This is the housing that carries the spindle of a wood lathe; we need 3,000 a year. Measure from the centre of its foot, on the bed's top face, x along the spindle and positive away from the work.

The bed is 96 wide there, with a keyway 26 wide and 3.5 deep along x, and four M8 threads at x ±53, y ±37. The spindle axis is 152 up. Its two 6005 bearings (47 x 12) are centred at x -55 and x 47, each held by a 47 x 1.75 bore ring on its inner side. Between them, from x -28 to 29, turns a pulley up to 65 across; its belt comes up through the bed and is changed by hand from the back. A speed display, with screws 66 apart, must face the standing user, and a speed sensor must face the pulley's hub, which is centred at x -22.

A sheet steel cover closes the back over the belt, on an M6 knob screw 195 up and an M4 shoulder screw 29 up, both at x 0. The display's mains supply sits inside, on the end wall toward the work, with two M4 screws 30 behind the axis, 53 and 101 up. Its cord comes up through a gland in the bed at x -32, 17 across and 19 high, and the cord's earth core needs an M4 screw inside the housing.

End thrust is 1,000 N, toward positive x. The spindle must follow the keyway within 0.05 mm over the foot's length.

The bearings need rigid seats in line, and the belt needs a hollow body with access, so this is a cored sand casting in iron. Walls are 8 to 10 mm at the foot; the front and ends thin upward with 1° of draft.

Both seats are one through bore of 46.99 mm, made in one setting, which lightly presses the outer rings. Tapered mouths lead the bearings in. Grooves of 49.5 mm take the bore rings, and the front one carries the thrust. Conical bosses reach out to the bearings, with a buttress under the front one.

The milled tongue is 25.96 mm wide, so play in the keyway is 0.04 mm. The foot is 13 mm thick, with 9 mm holes for the M8 screws.

A 62 x 150 mm window at the back gives a hand access to the belt. The top front edge is cut to a slope for the display, with a 6 mm hole for its wires.

The part in FreeCAD (millimetres):

```python
"""Headstock."""

import FreeCAD as App
import Part
from FreeCAD import Vector
from math import radians, tan

way_w = 96
slot_w = 26
centre_h = 152
head_x, head_foot, head_foot_t = 658, 124, 13
head_len, head_back, head_front, head_h, slope_y, slope_z = 88, 45, 47, 206, 24, 174
head_tongue = (slot_w - 0.04, 3)  # sets the spindle in line with the slot
head_screws = [(x, y) for x in (-53, 53) for y in (-37, 37)]
nose_boss, tail_boss = -62, 54
seat_d = 47
bearing_w = 12
seat_bore, seat_lead_in = 46.99, 0.8  # M7: a light press for the outer rings, which stand still
ring_groove_d = 49.5
ring_groove_w = 1.85
front_bearing, rear_bearing = nose_boss + 1, tail_boss - 1 - bearing_w
ring_grooves = (front_bearing + bearing_w, rear_bearing - ring_groove_w)
knob_z = 195
stud_z = 29
supply_y, supply_zs = -30, (53, 101)
display_screw = 33
slope = App.Placement(
    Vector(0, (slope_y + head_front - 3) / 2, (head_h + slope_z) / 2),
    App.Rotation(Vector(0, 0, 1), Vector(0, head_h - slope_z, head_front - 3 - slope_y)),
)
pulley_x = 630
hub_len = 12

X, Y, Z = Vector(1, 0, 0), Vector(0, 1, 0), Vector(0, 0, 1)


def pad(z, x0, x1, y0, y1, r):
    """A level outline with round corners, for a loft."""
    corners = [(x1 - r, y1 - r), (x0 + r, y1 - r), (x0 + r, y0 + r), (x1 - r, y0 + r)]
    arcs = [
        Part.makeCircle(r, Vector(x, y, z), Z, 90 * i, 90 * i + 90)
        for i, (x, y) in enumerate(corners)
    ]
    edges = []
    for arc, following in zip(arcs, arcs[1:] + arcs[:1]):
        start = arc.valueAt(arc.LastParameter)
        end = following.valueAt(following.FirstParameter)
        edges += [arc, Part.makeLine(start, end)]
    return Part.Wire(edges)


head_draft = tan(radians(1))
head_room = (34, 39, 36)  # half the length inside, and the widths to front and back: a lifted belt passes the largest step
gland_room = (-44, 12, 32)  # from, half the width, height
sensor_x = pulley_x + hub_len / 2 - head_x
head_low = -head_tongue[1]  # the underside of the foot, which is cast deep enough for the tongue


def head_outside():
    lean, x = (head_h - head_foot_t) * head_draft, head_len / 2
    head = Part.makeLoft(
        [
            pad(head_foot_t, -x, x, -head_back, head_front, 2),
            pad(head_h, lean - x, x - lean, -head_back, head_front - lean, 2),
        ],
        True,
    )
    above_slope = Part.makeBox(2 * head_len, 100, 50, Vector(-head_len, -50, 0))
    above_slope.Placement = slope
    head = head.cut(above_slope)
    top_edges = [
        e
        for e in head.Edges
        if e.CenterOfMass.z > head_h - 0.01 and e.CenterOfMass.y < slope_y - 0.01
    ]
    head = head.makeFillet(1.5, top_edges)

    inset = (head_foot_t - head_low) * head_draft
    x, y = head_foot / 2, way_w / 2
    foot = Part.makeLoft(
        [
            pad(head_low, -x, x, -y, y, 3),
            pad(head_foot_t, inset - x, x - inset, inset - y, y - inset, 3 - inset),
        ],
        True,
    )
    buttress = Part.makeLoft(
        [
            pad(head_foot_t, nose_boss + 2, -35, -24, 24, 4),
            pad(centre_h - 15, nose_boss + 9, -35, -21, 21, 4),
        ],
        True,
    )
    profile = [(nose_boss, 0), (nose_boss, 28), (-36, 35), (36, 35), (tail_boss, 28), (tail_boss, 0), (nose_boss, 0)]
    bosses = Part.Face(Part.makePolygon([Vector(x, r, centre_h) for x, r in profile]))
    bosses = bosses.revolve(Vector(0, 0, centre_h), X, 360)
    return head.fuse(foot).fuse(buttress).fuse(bosses).removeSplitter()


def head_casting():
    (a, front, back), (x0, y, high) = head_room, gland_room
    profile = [
        (-back, head_low),
        (front, head_low),
        (front, slope_z - 5),
        (slope_y - 5, head_h - 8),
        (-back, head_h - 8),
        (-back, head_low),
    ]
    room = Part.Face(Part.makePolygon([Vector(-a, py, pz) for py, pz in profile]))
    room = room.extrude(Vector(2 * a, 0, 0))
    room = room.makeFillet(2.5, [e for e in room.Edges if e.CenterOfMass.z > head_low + 0.01])
    gland = Part.Face(pad(head_low, x0, 0, -y, y, 4)).extrude(Vector(0, 0, high - head_low))
    # window behind the belt cover
    window = Part.makeBox(62, head_back, 150, Vector(-31, -head_back, 113 - 75))
    window = window.makeFillet(
        6, [e for e in window.Edges if abs(e.Vertexes[0].Y - e.Vertexes[1].Y) > 1]
    )
    return head_outside().cut(room.fuse(gland)).cut(window)


head = head_casting()
for y in (head_tongue[0] / 2, -head_tongue[0] / 2 - way_w):
    head = head.cut(
        Part.makeBox(head_foot, way_w, head_tongue[1], Vector(-head_foot / 2, y, head_low))
    )

head = head.cut(
    Part.makeCylinder(seat_bore / 2, tail_boss - nose_boss, Vector(nose_boss, 0, centre_h), X)
)
for x, inward in ((nose_boss, 1), (tail_boss, -1)):
    head = head.cut(
        Part.makeCone(
            seat_d / 2 + seat_lead_in,
            seat_d / 2 - seat_lead_in,
            2 * seat_lead_in,
            Vector(x, 0, centre_h),
            Vector(inward, 0, 0),
        )
    )
for x in ring_grooves:
    head = head.cut(
        Part.makeCylinder(ring_groove_d / 2, ring_groove_w, Vector(x, 0, centre_h), X)
    )

for x, y in head_screws:
    head = head.cut(Part.makeCylinder(9 / 2, head_foot_t, Vector(x, y, 0), Z))
head = head.cut(Part.makeCylinder(6 / 2, 10, Vector(0, -head_back, knob_z), Y))
head = head.cut(Part.makeCylinder(4 / 2, 10, Vector(0, -head_back, stud_z), Y))
into_slope = slope.Rotation.multVec(Vector(0, 0, -1))
for x in (-display_screw, display_screw):
    head = head.cut(Part.makeCylinder(2, 10, slope.multVec(Vector(x, 0, 0)), into_slope))
for z in supply_zs:
    wall_x = -head_len / 2 + (z - head_foot_t) * head_draft
    head = head.cut(Part.makeCylinder(4.5 / 2, 12, Vector(wall_x - 1, supply_y, z), X))
sensor_y = head_front - (centre_h - head_foot_t) * head_draft
head = head.cut(
    Part.makeCylinder(4.5 / 2, 12, Vector(sensor_x, sensor_y + 1, centre_h), Vector(0, -1, 0))
)
head = head.cut(Part.makeCylinder(3, 10, slope.multVec(Vector(-20, 0, 0)), into_slope))  # lead
head = head.cut(Part.makeCylinder(4 / 2, 10, Vector(-20, head_room[1], 60), Y))  # earth

result = head.removeSplitter()
Part.show(result)
```
